Intermediate shaft for a three-stage spur drive, running in oil at up to 720 rpm and reversing often. Zero is the gear room's floor; z points into the room.

- Tapered roller bearings, 25 x 47 x 15 mm, fill z = −15 to 0 and 72 to 87.
- A driven wheel with 28 mm bore and an 8 mm keyway sits at z = 16 to 34. It brings in 94 Nm at peak and needs a stop at 34.
- The shaft drives a gear at z = 52 to 70: module 2, 86 teeth, 20°, profile shift −0.4, its axis 102 mm away.

Both bearing cones are pressed on at the bench. 3,000 a year.

A centre distance of 102 mm at module 2 makes 102 teeth in all, so the pinion has 16. A profile shift of +0.4 thickens their roots and balances the gear's −0.4.

At peak they push with 94 / 0.016 = 5.9 kN, which calls for a hard surface on a tough core: 16MnCr5, case-hardened. Their root circle is only 28.6 mm, too small to bore for a 25 mm shaft, so teeth and shaft are one piece.

The teeth run from z = 34 to 71. That covers the gear with room to spare, and their end face is the wheel's stop. The root lies just above the 28.05 mm wheel seat, so the hob runs out over it freely.

The seat is 0.05 mm over the wheel's bore and has a keyseat 4 mm deep. The journals are 25.015 mm, for a light press. Both are ground after hardening.

The part in FreeCAD (millimetres):

```python
"""First pinion shaft."""

import math
import FreeCAD as App
import Part
from FreeCAD import Vector


def polar(r, angle, about=(0, 0)):
    return (about[0] + r * math.cos(math.radians(angle)), about[1] + r * math.sin(math.radians(angle)))


GRIP = 0.015  # on the journals that bearings are pressed onto
TIGHT = 0.05  # on the ground seats of hubs
WHEEL_START, WHEEL_END, WHEEL_BORE = 16, 34, 28
MODULE, TEETH, SHIFT, BACKLASH = 2, 16, 0.4, 0.07
PINION_START, PINION_END = 34, 71
GEAR_ROOM = 72
JOURNAL = 25
JOURNAL_L = 15
JOURNAL_SHOULDER = 28
KEY_W = 8
KEY_L = 14
KEY_SUNK = 4


def rod(d, start, end, chamfer):
    """A cylinder along z between two levels, with both rims chamfered."""
    solid = Part.makeCylinder(d / 2, end - start, Vector(0, 0, start))
    return solid.makeChamfer(chamfer, [e for e in solid.Edges if isinstance(e.Curve, Part.Circle)])


def teeth():
    """Involute outline, 20 degrees, with a tooth on +x."""
    alpha, pitch_r = math.radians(20), MODULE * TEETH / 2
    base_r, top_r = pitch_r * math.cos(alpha), MODULE * (TEETH / 2 + 1 + SHIFT)
    root_r = top_r - 2.25 * MODULE
    involute = lambda a: math.tan(a) - a
    at_base = (MODULE * (math.pi / 2 + 2 * SHIFT * math.tan(alpha)) - BACKLASH) / (2 * pitch_r) + involute(alpha)
    half = lambda r: math.degrees(at_base - involute(math.acos(min(base_r / r, 1))))
    middle_r = (base_r + top_r) / 2
    edges, step = [], 360 / TEETH
    for k in range(TEETH):
        at = lambda r, side: Vector(*polar(r, k * step + side * half(r)), 0)
        root_middle = Vector(*polar(root_r, (k + 0.5) * step), 0)
        root_end = Vector(*polar(root_r, (k + 1) * step - half(root_r)), 0)
        edges += [
            Part.LineSegment(at(root_r, -1), at(base_r, -1)).toShape(),
            Part.Arc(at(base_r, -1), at(middle_r, -1), at(top_r, -1)).toShape(),
            Part.Arc(at(top_r, -1), at(top_r, 0), at(top_r, 1)).toShape(),
            Part.Arc(at(top_r, 1), at(middle_r, 1), at(base_r, 1)).toShape(),
            Part.LineSegment(at(base_r, 1), at(root_r, 1)).toShape(),
            Part.Arc(at(root_r, 1), root_middle, root_end).toShape(),
        ]
    return Part.Face(Part.Wire(edges))


def keyseat(d, z):
    r = KEY_W / 2 - 0.01
    a, b = KEY_W / 2 - r, KEY_L / 2 - r
    floor = d / 2 - KEY_SUNK
    arcs = []
    for k, spot in enumerate([(a, z + b), (-a, z + b), (-a, z - b), (a, z - b)]):
        arcs.append([Vector(floor, *polar(r, 90 * k + t, spot)) for t in (0, 45, 90)])
    edges = []
    for arc, following in zip(arcs, arcs[1:] + arcs[:1]):
        edges.append(Part.Arc(*arc).toShape())
        edges.append(Part.LineSegment(arc[2], following[0]).toShape())
    return Part.Face(Part.Wire(edges)).extrude(Vector(d - floor, 0, 0))


journals = rod(JOURNAL + GRIP, -JOURNAL_L, GEAR_ROOM + JOURNAL_L, 1)
seat = rod(JOURNAL_SHOULDER + TIGHT, 0, GEAR_ROOM, 0.3)
pinion = teeth().extrude(Vector(0, 0, PINION_END - PINION_START))
pinion.translate(Vector(0, 0, PINION_START))

shaft = journals.multiFuse([seat, pinion]).removeSplitter()
shaft = shaft.cut(keyseat(WHEEL_BORE, (WHEEL_START + WHEEL_END) / 2))

result = shaft
Part.show(result)
```
